- First gear on a small motor's shaft. A robot cleaner has three such drives, so 450,000 are needed a year.
- Shaft: 2 mm, knurled, ending 5.2 mm from the motor's mounting face. A plate covers that face to 1.6 mm.
- It drives a nylon wheel with 50 teeth of module 0.5, 20 degrees, profile shift −0.3. The wheel's axis is 15.5 mm away, and its teeth lie from 2.1 to 4.6 mm from the motor's face.
- Peak torque: 15 mN m, in both directions. Speed up to about 8500 rpm.
- Greased once, for life. Quiet running matters, since it turns fastest of all the gears.

The shaft distance fixes the tooth count: 2 × 15.5 / 0.5 − 50 = 12. Twelve standard teeth would be undercut at their roots, so I shift the profile by +0.3. That matches the wheel's −0.3 and keeps the distance.

At 15 mN m the tooth force is 15 / 3 = 5 N. Over 2.5 mm of face and module 0.5, with a form factor of 0.3, that bends the tooth with about 13 MPa. Acetal carries this, runs quietly against nylon, and comes out of the mould finished. A brass pinion would have to be cut.

It is 2.9 mm long, 0.2 mm more than the wheel at each side, so small errors in height cost no contact. The bore is 1.96 mm, a press on the knurled shaft, with a lead-in at one end. About 1.5 mm of plastic remains between bore and tooth roots.

The model, in OpenSCAD:

```openscad
// Motor pinion.

$fn = 96;

PRESS = 0.04;
LEAD_IN = 0.3;
STAGE_1 = [0.5, 12, 50, 2.1, 4.6];
SHIFT = 0.3;
BACKLASH = 0.08;
MOTOR_SHAFT = 2;

eps = 0.01;
flank_steps = 12;

function polar(r, a) = [r * cos(a), r * sin(a)];

// The centre of the circle through three points.
function centre(a, b, c) =
    let (u = b - a, v = c - a)
    a + [v.y * (u * u) - u.y * (v * v), u.x * (v * v) - v.x * (u * u)] / (2 * cross(u, v));

// Points of the arc from a through b to c, for arcs that lie above their centre.
function arc(a, b, c, steps) =
    let (
        m = centre(a, b, c),
        r = norm(a - m),
        start = atan2(a.y - m.y, a.x - m.x),
        end = atan2(c.y - m.y, c.x - m.x)
    )
    [for (i = [0 : steps])
        i == 0 ? a : i == steps ? c : m + polar(r, start + (end - start) * i / steps)];

// The involute's polar angle at radius r, in degrees.
function involute(r, base) =
    sqrt(max(pow(r / base, 2) - 1, 0)) * 180 / PI - acos(min(base / r, 1));

// Involute teeth of 20 degrees; one is centred on +x.
module gear(size, teeth, shift) {
    pitch = size * teeth / 2;
    base = pitch * cos(20);
    tip = pitch + size * (1 + shift);
    root = pitch - size * (1.25 - shift);
    thick = size * (PI / 2 + 2 * shift * tan(20)) - BACKLASH / 2;
    middle = thick / 2 / pitch * 180 / PI + involute(pitch, base);
    foot = max(base, root);

    flank_ends = [for (r = [foot, (foot + tip) / 2, tip]) polar(r, middle - involute(r, base))];
    flank = concat(
        root < foot ? [polar(root, middle - involute(foot, base))] : [],
        arc(flank_ends[0], flank_ends[1], flank_ends[2], flank_steps)
    );
    tooth = concat(
        [for (p = flank) [p.x, -p.y]],
        [for (i = [len(flank) - 1 : -1 : 0]) flank[i]]
    );

    polygon([
        for (k = [0 : teeth - 1], p = tooth)
            let (a = 360 * k / teeth)
            [p.x * cos(a) - p.y * sin(a), p.x * sin(a) + p.y * cos(a)]
    ]);
}

// The room of a seat, with a lead-in at its mouth.
module bore(d, mouth, end) {
    r = d / 2 + PRESS / 2 - PRESS / 2;
    rotate_extrude()
        polygon([
            [0, mouth - eps],
            [r + LEAD_IN + eps, mouth - eps],
            [r, mouth + LEAD_IN],
            [r, end + eps],
            [0, end + eps]
        ]);
}

z0 = STAGE_1[3];
z1 = STAGE_1[4];

difference() {
    translate([0, 0, z0 - 0.2])
        linear_extrude(z1 - z0 + 0.4)
            gear(STAGE_1[0], STAGE_1[1], SHIFT);
    bore(MOTOR_SHAFT - PRESS, z0 - 0.2, z1 + 0.2);
}
```
